A floor robot's front bumper slides back 4 mm at a knock ahead and swings 0.8° at a knock on a flank. Design the piece beneath it that guides it on the chassis and limits its travel. It goes on from below, after the bumper.

Datum: floor under the body's centre, z up, nose toward −y.

- Bumper: half ring, outer radius 160, underside z = 17.8, ends at y = 4.8. A lip at its top slides on a ledge of the shell, which carries its weight. Seven pilots of 1.75 for 2.2 screws, on radius 157.8, at 0, ±30, ±58 and ±86° from the nose.
- Chassis: front rim of radius 149.2. Recesses open below, ceiling z = 18: one at the nose, 9.4 wide, back to y = −137.8; one per flank, outward from x = ±141.1, y −24 to 12. Each flank's ceiling, 2 thick, stands out past the rim to x = ±152.1 and has a window 9.4 (x) by 9.7 (y), centred on (±146.2, −5.15).
- A spring pushes the bumper forward with 2 to 3 N. The robot weighs 2.4 kg and does 0.29 m/s.

Stay above z = 12. 50,000 a year.

The piece must hold the bumper against its spring, let it slide and swing, and take the knock: ½ x 2.4 x 0.29² = 0.1 J.

One flat ABS moulding, 3 mm thick, does all three. It is a half ring from radius 153.2 to 160. Its inner edge stands 4 mm off the chassis' rim, and comes to rest on it when the bumper is pushed in. Seven holes of 2.4 match the bumper's pilots.

At the nose a tongue 9 wide slides in the 9.4 recess. Its end is round, so the bumper can also turn about it. It ends at y = −142, which leaves 4.2 for the travel of 4.

A tab on each flank carries a peg of 4, 3 high, that rises through the window. The peg rests on the window's front edge and has 2.7 free on either side and 5.7 behind. The strip's top runs 0.2 under the chassis' ceilings. All features rise from flat faces, so the mould needs no slides.

The model, in FreeCAD:

```python
"""Bumper strip."""

import math
import FreeCAD as App
import Part
from FreeCAD import Vector

SIDES = (1, -1)  # left, right


def polar(r, angle):
    return r * math.cos(math.radians(angle)), r * math.sin(math.radians(angle))


def both(*places):
    """The places, and their mirror images across the centre line."""
    return [(side * x, y) for x, y in places for side in SIDES]


CLEAR_S = 2.4
R_BODY = 160
Y_STRIP = 4
Z_BUMPER = 17.8
STRIP_T, R_STRIP = 3, 153.2
STRIP_SCREWS = [polar(157.8, -90 + a) for a in (-86, -58, -30, 0, 30, 58, 86)]
TONGUE, TONGUE_D = (0, -146.5), 9  # hooks under the chassis and guides the nose
STOP_PEGS = both((146.2, -8))
PEG_D = 4


def plate(w, h, x, y, z0, z1, r):
    """A plate centred on (x, y), with rounded corners."""
    box = Part.makeBox(w, h, z1 - z0, Vector(x - w / 2, y - h / 2, z0))
    return box.makeFillet(r, [e for e in box.Edges if e.BoundBox.ZLength > (z1 - z0) / 2])


def cylinders(d, places, z0, z1):
    return [Part.makeCylinder(d / 2, z1 - z0, Vector(x, y, z0)) for x, y in places]


def spun(*corners):
    """The solid that a profile of (radius, z) corners sweeps about z."""
    points = [Vector(0, r, z) for r, z in corners]
    face = Part.Face(Part.makePolygon(points + points[:1]))
    return face.revolve(Vector(0, 0, 0), Vector(0, 0, 1), 360)


def tongue(z0, z1):
    """A round nose on a slightly narrower neck that runs into the strip."""
    x, y = TONGUE
    r, half = TONGUE_D / 2, (TONGUE_D - 1.4) / 2
    y_neck = y - math.sqrt(r ** 2 - half ** 2)
    a, b = Vector(x + half, y_neck, z0), Vector(x - half, y_neck, z0)
    c, d = Vector(x - half, y - 9, z0), Vector(x + half, y - 9, z0)
    nose = Part.Arc(a, Vector(x, y + r, z0), b).toShape()
    neck = [Part.makeLine(b, c), Part.makeLine(c, d), Part.makeLine(d, a)]
    return Part.Face(Part.Wire([nose] + neck)).extrude(Vector(0, 0, z1 - z0))


low = Z_BUMPER - STRIP_T
strip = spun((R_STRIP, low), (R_BODY - 0.1, low), (R_BODY, Z_BUMPER), (R_STRIP, Z_BUMPER))
strip = strip.common(Part.makeBox(400, 200 + Y_STRIP, STRIP_T, Vector(-200, -200, low)))
tabs = [plate(13, 14, x + math.copysign(4.5, x), y + 1, low, Z_BUMPER, 2) for x, y in STOP_PEGS]  # tabs under the chassis
strip = strip.fuse(tabs + [tongue(low, Z_BUMPER)]).removeSplitter()
strip = strip.fuse(cylinders(PEG_D, STOP_PEGS, Z_BUMPER, Z_BUMPER + 3)).removeSplitter()
strip = strip.cut(cylinders(CLEAR_S, STRIP_SCREWS, low, Z_BUMPER))

result = strip
Part.show(result)
```
